Customers pull cables with plugs on, up to 20 mm across, through the middle of a robot joint. This tube guides them, turns with the output and carries its angle encoder. It bears no arm load. Positions run from its front end.

- Output plate: a seat 55 mm across and 2 deep, a 35.2 mm bore behind it, eight M2.5 threads on a 48 mm circle. An O-ring of 1.5 mm cord lies in the seat's floor, in a groove from 37.8 to 42 mm across and 1.15 deep; the tube must seal against it.
- Motor shaft: 36 mm bore, from 6.7 to 98.2, spinning at 2,222 rpm round the tube.
- Motor encoder hub: 32 mm bore, up to 100.3, spinning too.
- Output encoder hub: 27 mm bore, from 100.8 to 108.3, with a 0.5 mm shim ring ahead of it. Two M3 set screws press at 105.8, 90° apart. It must run true within hundredths.
- Rear bearing: 25 mm bore, from 112.7 to 116.7; the tube must be able to slide in it.

We make 500 a year.

The rear bearing fixes the narrow end: a 22 mm bore leaves a 1.5 mm wall inside its 25 mm. The front can be wider, so the bore is 32 mm for the first 65 mm and then closes in one unbroken cone, 10 mm long. A plug pushed in from the front finds no step.

Outside, the body is 35 mm and leaves 0.5 mm of air to the spinning shaft. It necks to 30 mm before the motor's hub, for 1 mm there.

A shoulder at 100.3 stops the shim. The encoder seat behind it is 26.98 mm, a close fit, with two flats so that the set screws clock the hub and don't mar the seat. The journal is 24.97 mm and slides in the bearing. The front flange is 2 mm thick and takes eight countersunk screws, which press its plain back onto the O-ring.

I turn it from 7075-T6, whose high yield helps a thin wall against dents. The outside is cut on the solid bar against a centre, and only then the bore. Anodising finishes it.

CAD program (CadQuery, mm):

```python
"""Output tube."""

import cadquery as cq

FIT = 0.03                # play of spigots and sliding seats (H7/g6)
CLOSE_FIT = 0.02
EDGE, LEAD = 0.3, 0.5     # broken edge, lead-in chamfer
CLEAR = {2: 2.2, 2.5: 2.7, 3: 3.4, 4: 4.5, 5: 5.5}       # clearance holes
SINK = {2: 4.0, 2.5: 5.0, 3: 6.9}                        # countersinks
PLATE_T = 6
SPLINE_T = 12.5
RACE_W = 24
BRIM_T = 3.5
HOUSING_L = 56.5
COVER_L = 15.5
Z_INNER = PLATE_T + SPLINE_T
Z_RACE = Z_INNER + 1
Z_BRIM = Z_RACE + RACE_W
Z_HOUSING = Z_BRIM + BRIM_T
Z_COVER = Z_HOUSING + HOUSING_L
LENGTH = Z_COVER + COVER_L
TUBE_SCREWS = (24, 8, 22.5)
SET_SCREW_ANGLES = (0, 90)
RECESS_T = 0.3
TUBE_FLANGE_D, TUBE_FLANGE_T, TUBE_BORE, REAR_BORE = 55, 2, 32, 22
TUBE_D, TUBE_NECK_D, TUBE_BODY_L, TUBE_TAPER_L = 35, 30, 68, 5
TUBE_BORE_L, FUNNEL_L = 65, 10                                 # one unbroken cone leads the host's plugs into the rear bore
TUBE_SEAT_D, TUBE_FLAT_R, TUBE_FLAT_L = 27, 13.1, 5            # for the encoder hub and its set screws
TUBE_BEARING = (25, 32, 4)
TUBE_JOURNAL_D = TUBE_BEARING[0] - FIT
SPIGOT_L = 1.5
Z_RIBS = Z_COVER + SPIGOT_L
COVER_T = 2
MOTOR_RING = (58.5, 71, 1.5)     # 128 master poles of 1.5 on a 61.1 circle, nonius track outside
SHIM = (27.1, 30, 0.5)           # picked from 0.2 to 0.8 to set the output ring's gap
SENSOR_H, SENSOR_GAP = 0.9, 0.5
Z_RINGS = Z_RIBS - SENSOR_H - SENSOR_GAP - MOTOR_RING[2]
COLLAR_FLANGE_T = 1
COLLAR_L = 7.5
Z_OUTPUT_HUB = Z_RINGS - COLLAR_FLANGE_T

TUBE_L = LENGTH - COVER_T - RECESS_T
TUBE_SHOULDER, TUBE_JOURNAL = Z_OUTPUT_HUB - SHIM[2] - RECESS_T, Z_OUTPUT_HUB + COLLAR_L - RECESS_T
FLANGE_R = (TUBE_FLANGE_D - FIT) / 2
SEAT_R = (TUBE_SEAT_D - CLOSE_FIT) / 2
JOURNAL_R = TUBE_JOURNAL_D / 2

# Half section as (r, z), chamfers included
OUTPUT_TUBE_PROFILE = [
    (TUBE_BORE / 2, LEAD), (TUBE_BORE / 2 + LEAD, 0),
    (FLANGE_R - 0.2, 0), (FLANGE_R, 0.2),
    (FLANGE_R, TUBE_FLANGE_T - EDGE), (FLANGE_R - EDGE, TUBE_FLANGE_T),
    (TUBE_D / 2, TUBE_FLANGE_T), (TUBE_D / 2, TUBE_BODY_L),
    (TUBE_NECK_D / 2, TUBE_BODY_L + TUBE_TAPER_L), (TUBE_NECK_D / 2, TUBE_SHOULDER),
    (SEAT_R, TUBE_SHOULDER), (SEAT_R, TUBE_JOURNAL - LEAD), (SEAT_R - LEAD, TUBE_JOURNAL),
    (JOURNAL_R, TUBE_JOURNAL), (JOURNAL_R, TUBE_L - EDGE), (JOURNAL_R - EDGE, TUBE_L),
    (REAR_BORE / 2 + LEAD, TUBE_L), (REAR_BORE / 2, TUBE_L - LEAD),
    (REAR_BORE / 2, TUBE_BORE_L + FUNNEL_L), (TUBE_BORE / 2, TUBE_BORE_L)]

tube = (
    cq.Workplane("XZ")
    .polyline(OUTPUT_TUBE_PROFILE).close()
    .revolve(360, (0, 0, 0), (0, 1, 0))
    .faces("<Z").workplane(origin=(0, 0, 0))
    .polarArray(TUBE_SCREWS[0], TUBE_SCREWS[2], 360, TUBE_SCREWS[1])
    .cskHole(CLEAR[2.5], SINK[2.5], 90, depth=TUBE_FLANGE_T)
)

flat = (
    cq.Workplane("XY", origin=(TUBE_FLAT_R, 0, TUBE_JOURNAL - TUBE_FLAT_L))
    .box(2, TUBE_SEAT_D, TUBE_FLAT_L, centered=(False, True, False))
)
for angle in SET_SCREW_ANGLES:
    tube = tube.cut(flat.rotate((0, 0, 0), (0, 0, 1), angle))

result = tube
```
